- Connects a drill case's lid to its rear rack, so that opening the lid pulls the rack up and shutting it pushes the rack down.
- Lid end: turns under a pressed loop on the centreline, a strip 2.6 mm wide with 1.6 mm of height beneath it. The part has to be threaded through.
- Rack end: turns in a sheet-metal curl, 1.5 mm bore, 14 mm long, open at both ends, parallel to the loop's axis.
- Distance between the two axes: 43 mm.
- Room: between 5 and 19 mm from the lid axis, two tabs stand 7.6 mm either side of centre.
- Worst pull is 55 N, when someone forces the open lid back.
- Fitted by hand, with both neighbours already in place and no loose fasteners.
- Damp workshop; 50,000 a year.

A single wire can be both hinges and both arms. It is 1.2 mm thick, which passes under the loop and turns in the curl, and has four bends in one plane, so a wire former makes it in one go.

The cross part sits in the loop, with legs only 8 mm apart there, so they clear the tabs. They spread to 20 mm at the rack, where the ends turn inward and reach 4 mm into each end of the curl.

To fit it, each leg is sprung out 4 mm. Over 43 mm that bends the wire to 3 x 206,000 x 1.2 x 4 / (2 x 43²) = 800 MPa. Soft wire would stay bent, so it is hard-drawn spring steel. The worst pull puts 27.5 N in each leg, up to 7 mm off centre where the wire enters the curl. That gives at most 27.5 x 7 / 0.17 = 1,130 MPa in the cross part, which the same wire carries.

Bends have a 2.4 mm centreline radius. Zinc plating keeps off rust, and baking afterwards guards the hard wire against embrittlement.

The part in FreeCAD (millimetres):

```python
"""Link."""

import FreeCAD as App
import Part
from FreeCAD import Vector
import math

T = 0.6  # the rack's sheet
HEIGHT = 50
PIVOT_Y, PIVOT_Z = -35.5, 22.8
PIN_D = 2
HINGE_Z = 42
HINGE_BORE = PIN_D + 0.2
HINGE_Y = HINGE_BORE / 2
LID_OPEN = 133
SKIRT_GAP = 0.6
LID_FILLET = 2.4
LID_Z = HEIGHT - HINGE_Z + LID_FILLET - math.sqrt(LID_FILLET**2 - (LID_FILLET - SKIRT_GAP) ** 2)  # its fillet rests on the rim
PAD_DEPTH = 1.3
PAD_Z = LID_Z - PAD_DEPTH
LOOP_Y = -53.1
REAR_BACK, REAR_LEAN = 28.6, 8
FLANGE_Y = REAR_BACK - T
EYE_W = 14
EYE_BORE = 1.5
EYE_Z = 58.8
EYE_Y = FLANGE_Y - (T + EYE_BORE) / 2
WIRE, LINK_TOP, LINK_END, LINK_R = 1.2, 4, 10, 2.4
LINK_GRIP = 4
LID_AT = App.Placement(Vector(0, HINGE_Y, HINGE_Z), App.Rotation(Vector(1, 0, 0), -LID_OPEN))
REAR_AT = App.Placement(Vector(0, PIVOT_Y, PIVOT_Z), App.Rotation(Vector(1, 0, 0), -REAR_LEAN))
LOOP_AT = LID_AT.multVec(Vector(0, LOOP_Y, PAD_Z - WIRE / 2 - 0.05))
EYE_AT = REAR_AT.multVec(Vector(0, EYE_Y, EYE_Z))
LINK_L = (LOOP_AT - EYE_AT).Length
LINK_PATH = [(EYE_W / 2 - LINK_GRIP, -LINK_L), (LINK_END, -LINK_L), (LINK_TOP, 0)]


def both_sides(half):
    return [*half, *[(-x, z) for x, z in half[::-1]]]


def rounded_path(points, radius):
    """An open wire through the points, its corners rounded."""
    edges = []
    start = points[0]
    for before, corner, after in zip(points, points[1:], points[2:]):
        back = (before - corner).normalize()
        ahead = (after - corner).normalize()
        half_angle = back.getAngle(ahead) / 2
        setback = radius / math.tan(half_angle)
        arc_start = corner + back * setback
        arc_end = corner + ahead * setback
        arc_mid = corner + (back + ahead).normalize() * (radius / math.sin(half_angle) - radius)
        edges.append(Part.LineSegment(start, arc_start).toShape())
        edges.append(Part.Arc(arc_start, arc_mid, arc_end).toShape())
        start = arc_end
    edges.append(Part.LineSegment(start, points[-1]).toShape())
    return Part.Wire(edges)


path = rounded_path([Vector(x, y, 0) for x, y in both_sides(LINK_PATH)], LINK_R)
profile = Part.Wire(Part.makeCircle(WIRE / 2, Vector(LINK_PATH[0][0], -LINK_L, 0), Vector(1, 0, 0)))
link = path.makePipeShell([profile], True, False)

result = link
Part.show(result)
```
